Drips must be kept out of a robot's electronics where a flat lid, 274 × 369 mm, closes two openings in its steel deck. The lid comes to rest 2.8 mm above the deck, held by a hook in front and a single M3 screw behind, so it can press only lightly. The datum is that screw's post, 4.2 mm in diameter, on the centreline 9 mm inside the lid's rear edge. The openings are 244 mm wide and lie 10 to 249 mm and 275 to 345 mm ahead of it. Below the front one is a splashed wheel bay, below the other the electronics. The lid's two rear corners are cut off by 8 mm. Yearly need: 200.

One screw can't squeeze a firm rubber seal evenly round 1.3 m of edge. Very soft closed-cell foam can be pressed flat by little force and doesn't soak up water. At 4 mm thick it closes by 30% when the lid is down.

It is laser-cut in one piece, so there are no joints to leak, and glued to the deck. The outer edge follows the lid 0.5 mm inside it, and the band is 5 mm wide; at the cut corners these grow to 0.7 and 7.1 mm. At the sides and front its inner edge stays 9.5 mm from the openings.

A 5 mm bar crosses the strip of deck between the two openings, so spray from the wheel bay can't creep under the lid to the electronics. At the rear the foam widens into a pad of 14 × 15 mm with a 4.5 mm hole, which seals round the post.

The model, in FreeCAD:

```python
"""Middle gasket. The front faces -y and z = 0 lies on the deck; the screw's post stands at x = 0, y = 183."""

from math import sin, tan

import FreeCAD as App
import Part
from FreeCAD import Vector

FLANGE = 24
BULKHEAD_Y = -92  # front face of the wall under the deck, between wheel bay and electronics
HATCH_X = 137
GASKET_T, GASKET_W = 4, 5  # very soft closed-cell foam, drawn free: the lid, down on its post and hook, squeezes it by 30%
HATCHES = {"Front": (-323, -180, 32, 0), "Middle": (-177, 192, 0, 8), "Rear": (196, 340, 0, 0)}  # from, to, corner cut in front, behind
OPENINGS = {"Front": [(-268, -199)], "Middle": [(-162, BULKHEAD_Y), (BULKHEAD_Y + FLANGE + 2, 173)], "Rear": [(214, 321)]}
HATCH_SCREW = 9  # from the hatch's rear edge


def outline(points):
    """A closed outline; a third number rounds that corner."""
    corners = []
    for before, here, after in zip([points[-1], *points], points, [*points[1:], points[0]]):
        p = Vector(here[0], here[1], 0)
        r = here[2]
        if not r:
            corners.append([p])
            continue
        a = (Vector(before[0], before[1], 0) - p).normalize()
        b = (Vector(after[0], after[1], 0) - p).normalize()
        half = a.getAngle(b) / 2
        corners.append([p + a * (r / tan(half)), p + (a + b).normalize() * (r / sin(half) - r), p + b * (r / tan(half))])
    edges = []
    for corner, following in zip(corners, [*corners[1:], corners[0]]):
        if len(corner) == 3:
            edges.append(Part.Arc(*corner).toShape())
        if (following[0] - corner[-1]).Length > 1e-6:
            edges.append(Part.LineSegment(corner[-1], following[0]).toShape())
    return Part.Face(Part.Wire(edges))


def rect(x0, x1, y0, y1, r=0):
    return [(x0, y0, r), (x1, y0, r), (x1, y1, r), (x0, y1, r)]


def both_sides(half):
    return [*half, *[(-p[0], *p[1:]) for p in half[::-1]]]


def block(x, y, z, r=0):
    face = outline(rect(*x, *y, r)).translated(Vector(0, 0, z[0]))
    return face.extrude(Vector(0, 0, z[1] - z[0]))


def hatch_outline(name, inset=0):
    y0, y1, front, back = HATCHES[name]
    x, y0, y1 = HATCH_X - inset, y0 + inset, y1 - inset
    return both_sides(([(x - front, y0, 2), (x, y0 + front, 2)] if front else [(x, y0, 2)]) + ([(x, y1 - back, 2), (x - back, y1, 2)] if back else [(x, y1, 2)]))


name = "Middle"

up = Vector(0, 0, GASKET_T)
gasket = outline(hatch_outline(name, 0.5)).extrude(up)
gasket = gasket.cut(outline(hatch_outline(name, 0.5 + GASKET_W)).extrude(up))
for _, y in OPENINGS[name][:-1]:  # a bar over the bulkhead
    gasket = gasket.fuse(block((1 - HATCH_X, HATCH_X - 1), (y + 2, y + 2 + GASKET_W), (0, GASKET_T)))
post = (0, HATCHES[name][1] - HATCH_SCREW)
gasket = gasket.fuse(block((-7, 7), (post[1] - 7, post[1] + 8), (0, GASKET_T), 4))
gasket = gasket.cut(Part.makeCylinder(4.5 / 2, 2 * GASKET_T, Vector(post[0], post[1], -GASKET_T / 2)))

result = gasket.removeSplitter()
Part.show(result)
```
